A gear train in a robot's forearm runs in grease behind this cover, and the grease must be changed with the cover in place. Taking the pinion's centre as origin, the gears stand at x = 0, 55.5, 133.5 and 198 mm, with tip diameters of 36, 81, 81 and 54 mm, and screw heads on them rise 16 mm above the casting's flat face; that face runs from x = -159 to 270 and about 61 mm to each side, less a 111 mm bore round the last gear, where a reducer lies 2 mm lower, and a gasket on the face is squeezed to 0.8 mm. It has M5 threads at x = -131, -99, -34, 31, 96, 161 and 226, y = ±55, and at x = -139 and 260, y = ±27. The arm works in a damp room, 80 are made a year, and there is 30 mm of room outward.

The cover needs a flat, stiff joint and a hollow that follows the gears. At this volume I mill it from 6061 plate in two set-ups, which needs no pattern.

It measures 417 x 123 mm. A rim 10 mm thick carries the eighteen screws, their heads sunk 4.5 mm. Beside the last gear the gasket seals only outside the bore, on a strip about 5 mm wide. Inside the rim the cover rises to 20.5 mm, over flanks that lean in by 30 degrees from upright.

The hollow is 16.5 mm deep under a 4 mm roof. With the gasket, 0.8 + 16.5 - 16 = 1.3 mm stays free over the highest screw head. Its outline keeps 1.5 mm off the two large gears and 2 mm off the last one, so the grease stays near the teeth.

Four M6 grease ports stand in pairs near the two ends of the train, 35.5 mm off the centre line. The hollow is too narrow there to meet them, so a channel, 10 mm wide and 7 mm deep, joins each pair to it.

CAD program (build123d, mm):

```python
"""Gear cover, the "near" one below. The pinion's centre is at x = 662, y = 0; z = 0 is the cover's joint face, on the gasket, and z runs outward."""

import math
from collections import namedtuple
from build123d import *

FOREARM_L = 860
PITCH = {3: 0.5, 4: 0.7, 5: 0.8, 6: 1, 8: 1.25, 10: 1.5, 12: 1.75, 14: 2, 16: 2}
TAP_DRILL = {3: 2.5, 4: 3.3, 5: 4.2, 6: 5, 8: 6.8, 10: 8.5, 12: 10.2, 14: 12, 16: 14}
CLEARANCE = {3: 3.4, 4: 4.5, 5: 5.5, 6: 6.6, 8: 9, 10: 11, 12: 13.5, 14: 15.5, 16: 18}
COUNTERBORE = {3: 6.5, 4: 8, 5: 10, 6: 11, 8: 15, 10: 18, 12: 20, 14: 24}
DRILL_POINT = 140
RING_PRESS = 0.01
BOND = 0.02
Holes = namedtuple("Holes", "plane points m d depth thread sink blind lead", defaults=[0])


def facing(way, at):
    """The plane through a point that looks along an axis. Its own x and y: Y, Z on an X face; X, Z on a Y face; X, Y on a Z face, the first reversed on -X and +Y, the second on -Z."""
    z_dir, x_dir = {"+X": ((1, 0, 0), (0, 1, 0)), "-X": ((-1, 0, 0), (0, -1, 0)), "+Y": ((0, 1, 0), (-1, 0, 0)),
                    "-Y": ((0, -1, 0), (1, 0, 0)), "+Z": ((0, 0, 1), (1, 0, 0)), "-Z": ((0, 0, -1), (1, 0, 0))}[way]
    return Plane(origin=at, x_dir=x_dir, z_dir=z_dir)


def polar(radius, angles):
    return [(radius * math.cos(math.radians(a)), radius * math.sin(math.radians(a))) for a in angles]


def tapped(plane, points, m, thread, sink=0, through=False):
    return Holes(plane, points, m, TAP_DRILL[m], sink + thread + (0 if through else 2 * PITCH[m]), sink + thread, sink, not through)


def clear(plane, points, m, depth, sink=0):
    return Holes(plane, points, m, CLEARANCE[m], depth, 0, sink, False)


def outline(points):
    """A face through (x, y) or (x, y, corner radius) points."""
    spots, edges, ends = [Vector(p[0], p[1]) for p in points], [], []
    for k, p in enumerate(spots):
        radius = points[k][2] if len(points[k]) > 2 else 0
        a, b = (spots[k - 1] - p).normalized(), (spots[(k + 1) % len(spots)] - p).normalized()
        half = math.radians(a.get_angle(b)) / 2
        ends.append((p + a * (radius / math.tan(half)), p + (a + b).normalized() * (radius / math.sin(half) - radius), p + b * (radius / math.tan(half))) if radius else (p, None, p))
    for k, (start, middle, end) in enumerate(ends):
        if middle is not None:
            edges.append(Edge.make_three_point_arc(start, middle, end))
        if (ends[(k + 1) % len(ends)][0] - end).length > 1e-6:
            edges.append(Edge.make_line(end, ends[(k + 1) % len(ends)][0]))
    face = Face(Wire(edges))
    return face if face.normal_at().Z > 0 else -face


def wrapped(circles, inset=0.0):
    """A face wrapped counter-clockwise round (x, y, radius) circles; a negative radius is a hollow."""
    circles, touches, edges = [(Vector(x, y), r - inset) for x, y, r in circles], [], []
    for (a, ra), (b, rb) in zip(circles, circles[1:] + circles[:1]):
        touches.append(math.atan2(b.Y - a.Y, b.X - a.X) - math.acos((ra - rb) / (b - a).length))
    spot = lambda k, angle: circles[k][0] + Vector(math.cos(angle), math.sin(angle)) * circles[k][1]
    for k, (_, radius) in enumerate(circles):
        sweep = (touches[k] - touches[k - 1]) % math.tau - (math.tau if radius < 0 else 0)
        edges.append(Edge.make_three_point_arc(spot(k, touches[k - 1]), spot(k, touches[k] - sweep / 2), spot(k, touches[k])))
        edges.append(Edge.make_line(spot(k, touches[k]), spot((k + 1) % len(circles), touches[k])))
    return Face(Wire(edges))


def revolved(profile, at=Plane.XY):
    """The solid of (diameter, z) or (diameter, z, corner radius) points about the plane's normal."""
    section = Plane(at.origin, at.x_dir, -at.y_dir) * outline([(p[0] / 2, *p[1:]) for p in profile])
    return Solid.revolve(section, 360, Axis(at.origin, at.z_dir))


def prism(face, plane, z0, z1, mode=Mode.ADD):
    extrude(plane.offset(z0) * face, z1 - z0, dir=plane.z_dir, mode=mode)


def lofted(plane, levels, ruled=True):
    """The solid through (height, face) levels over a plane."""
    return Solid.make_loft([(plane.offset(z) * face).outer_wire() for z, face in levels], ruled)


def drill(*tables):
    """Cuts hole tables: lead-in or counterbore, thread at its major diameter, drilled depth, drill point."""
    for h in tables:
        profile, top = [(0, 0)] + [(h.d + 2 * h.lead, 0)] * (h.lead > 0), h.lead
        for d, depth in ((COUNTERBORE.get(h.m), h.sink), (h.m, h.thread), (h.d, h.depth)):
            if depth > top:
                profile, top = profile + [(d, -top), (d, -depth)], depth
        profile.append((0, -top - h.blind * h.d / 2 / math.tan(math.radians(DRILL_POINT / 2))))
        cutter = revolved(profile)
        add([cutter.moved(h.plane.location * Pos(x, y)) for x, y in h.points], mode=Mode.SUBTRACT)


def top(z):
    return facing("+Z", (0, 0, z))


BEARINGS = {"6205": (25, 52, 15), "6003": (17, 35, 10), "6902": (15, 28, 7), "6900": (10, 22, 6), "6807": (35, 47, 7), "6808": (40, 52, 7), "6814": (70, 90, 10)}
BEARING = {number: (number, *sizes) for number, sizes in BEARINGS.items()}
Motor = namedtuple("Motor", "frame spigot pcd screw shaft reach front housing bearing seal stator stack turns overhang rotor tie tie_r brake brake_r brake_screw cap shim socket_z torque amps holding channel rib guard")
MOTORS = {
    "Large": Motor(130, 110, 145, 8, 19, 45, 12, 172, BEARING["6205"], (40, 7), 118, 116, 8, 7, 76, 6, 64, (103, 43), 42, 5, (100, 35), 42, -168, 14, 25, 22, (16, 5), 11, 1),
    "Medium": Motor(90, 80, 100, 6, 14, 35, 9, 169, BEARING["6003"], (30, 7), 76, 122, 8, 0, 48, 4, 42.8, (72, 32), 28, 4, (70, 28), 25, -101, 5.8, 12, 10, (10, 4), 5, 1),
    "Small": Motor(60, 50, 70, 5, 12, 24, 7, 94, BEARING["6902"], (24, 5), 50, 54, 6, 0, 30, 3, 28.3, (48, 22), 19.5, 3, (50, 20), 20, -68, 1.6, 3.5, 2, (6, 3), 0, 0.3),
}
SPIGOT_H = 3
SHAFT_SHOULDER, END_GAP = SPIGOT_H + 2, 0.5  # the hub stands proud of the shaft's end
END_WASHER = {12: (17, 3, 12), 19: (25, 4, 20)}  # diameter, thickness, length of its screw


def hub_length(size):
    return MOTORS[size].reach + END_GAP - SHAFT_SHOULDER


J5_INPUT_END, J5_INPUT_SHOULDER = -10.5, 3
INPUT_D = {"J1": 94, "J2": 40, "J3": 28, "J4": 48, "J5": 15}
Gear = namedtuple("Gear", "module teeth width bore hub recess keyed")
IDLER_BEARING, IDLER_LIP = BEARING["6900"], (19, 2)
CENTRE_BEARING, CENTRE_SHOULDER, GEAR_PILOT = {"J1": BEARING["6814"], "J4": BEARING["6807"]}, 8, 2


def keyed_gear(module, teeth, width, bore, hub, length):
    """The end washer lies in the recess, this length from the hub's face."""
    return Gear(module, teeth, width, bore, [hub], (END_WASHER[bore][0] + 1, hub[1] + width - length), True)


def hollow_gear(axis, module, teeth, width, bore, shoulder):
    """Screwed to the reducer's input; its hub runs in a bearing in the casting."""
    _, d, _, seat = CENTRE_BEARING[axis]
    return Gear(module, teeth, width, bore, [(shoulder, CENTRE_SHOULDER), (d + RING_PRESS, CENTRE_SHOULDER + seat)], (INPUT_D[axis], GEAR_PILOT), False)


GEARS = {"J1 pinion": keyed_gear(2, 22, 22, MOTORS["Large"].shaft, (36, 29.5), hub_length("Large")), "J1 centre gear": hollow_gear("J1", 2, 88, 20, 64, 73),
         "J4 pinion": keyed_gear(1.25, 24, 14, MOTORS["Small"].shaft, (22, 18), hub_length("Small")), "J4 centre gear": hollow_gear("J4", 1.25, 72, 12, 30, 37),
         "J5 pinion": keyed_gear(1.5, 22, 11, MOTORS["Small"].shaft, (22, 14), hub_length("Small")),
         "J5 idler": Gear(1.5, 52, 10, IDLER_LIP[0], [], (IDLER_BEARING[2] + BOND, 10 - IDLER_LIP[1]), False),
         "J5 gear": keyed_gear(1.5, 34, 11, MOTORS["Small"].shaft, (22, 8), J5_INPUT_SHOULDER - J5_INPUT_END + END_GAP)}


def centres(a, b):
    return GEARS[a].module * (GEARS[a].teeth + GEARS[b].teeth) / 2


FAR_END_R = 48
COVER_X = (515, 572)  # where the near and the far cover begin
IDLER_X = [FOREARM_L - centres("J5 gear", "J5 idler") - k * centres("J5 idler", "J5 idler") for k in range(2)]
J5_MOTOR_X = IDLER_X[1] - centres("J5 pinion", "J5 idler")
NEAR_COVER_POINTS = [(x, z) for x in (531, *range(563, 889, 65)) for z in (-55, 55)] + [(x, z) for x in (523, 922) for z in (-27, 27)]
FAR_COVER_POINTS = [(-x, z) for x in (581, 673, 765) for z in (-52, 52)] + [(-FOREARM_L - x, z) for x, z in polar(FAR_END_R - 8, (-50, 50))]
LOOP_X = (745, 800)
Cover = namedtuple("Cover", "rim field room rim_h height roof screws")
FIELD_SLOPE = 30
COVERS = {
    "near": Cover([(COVER_X[0] + 16, -51.5, 10), (896, -51.5, 10), (921, -28, 10), (921, 28, 10), (896, 51.5, 10), (COVER_X[0] + 16, 51.5, 10), (COVER_X[0] + 9, 28, 10), (COVER_X[0] + 9, -28, 10)],
                  [(566, -32, 16), (884, -32, 16), (899, -18, 16), (899, 18, 16), (884, 32, 16), (566, 32, 16), (548, 12, 16), (548, -12, 16)],
                  [(FOREARM_L, 0, 29), (IDLER_X[0], 0, 42), (IDLER_X[1], 0, 42), (J5_MOTOR_X, 0, 29), (IDLER_X[1], 0, 42), (IDLER_X[0], 0, 42)], 10, 20.5, 4, clear(top(10), NEAR_COVER_POINTS, 5, 10, 4.5)),
    "far": Cover([(-FOREARM_L, 0, FAR_END_R - 1), (-765, -49, 10), (-COVER_X[1] - 10, -49, 10), (-COVER_X[1] - 10, 49, 10), (-765, 49, 10)],
                 [(-FOREARM_L, 0, 34), (-LOOP_X[1], 0, 44), (-610, -24, 20), (-610, 24, 20), (-LOOP_X[1], 0, 44)],
                 [(-FOREARM_L, 0, 25), (-LOOP_X[1], 0, 35), (-616, -21, 14), (-616, 21, 14), (-LOOP_X[1], 0, 35)], 8, 20, 3, clear(top(8), FAR_COVER_POINTS, 4, 8, 4)),
}
PLUG_X, PLUG_Z, CHANNEL_H = (655, 862), 35.5, 7  # the grease ports of J5; a channel joins each pair to the gear room
COVER_PLUGS = tapped(top(COVERS["near"].height), [(x, z) for x in PLUG_X for z in (-PLUG_Z, PLUG_Z)], 6, COVERS["near"].height - CHANNEL_H, through=True)
GREASE_CHANNELS = [[(x, -PLUG_Z, 5), (x, PLUG_Z, 5)] for x in PLUG_X]
side = "near"

c = COVERS[side]
with BuildPart() as cover:
    prism(wrapped(c.rim), Plane.XY, 0, c.rim_h)
    add(lofted(Plane.XY, [(c.rim_h, wrapped(c.field)), (c.height, wrapped(c.field, (c.height - c.rim_h) * math.tan(math.radians(FIELD_SLOPE))))]))
    prism(wrapped(c.room), Plane.XY, 0, c.height - c.roof, Mode.SUBTRACT)
    drill(c.screws)
    if side == "near":
        for channel in GREASE_CHANNELS:
            prism(wrapped(channel), Plane.XY, 0, CHANNEL_H, Mode.SUBTRACT)
        drill(COVER_PLUGS)

result = cover.part
```
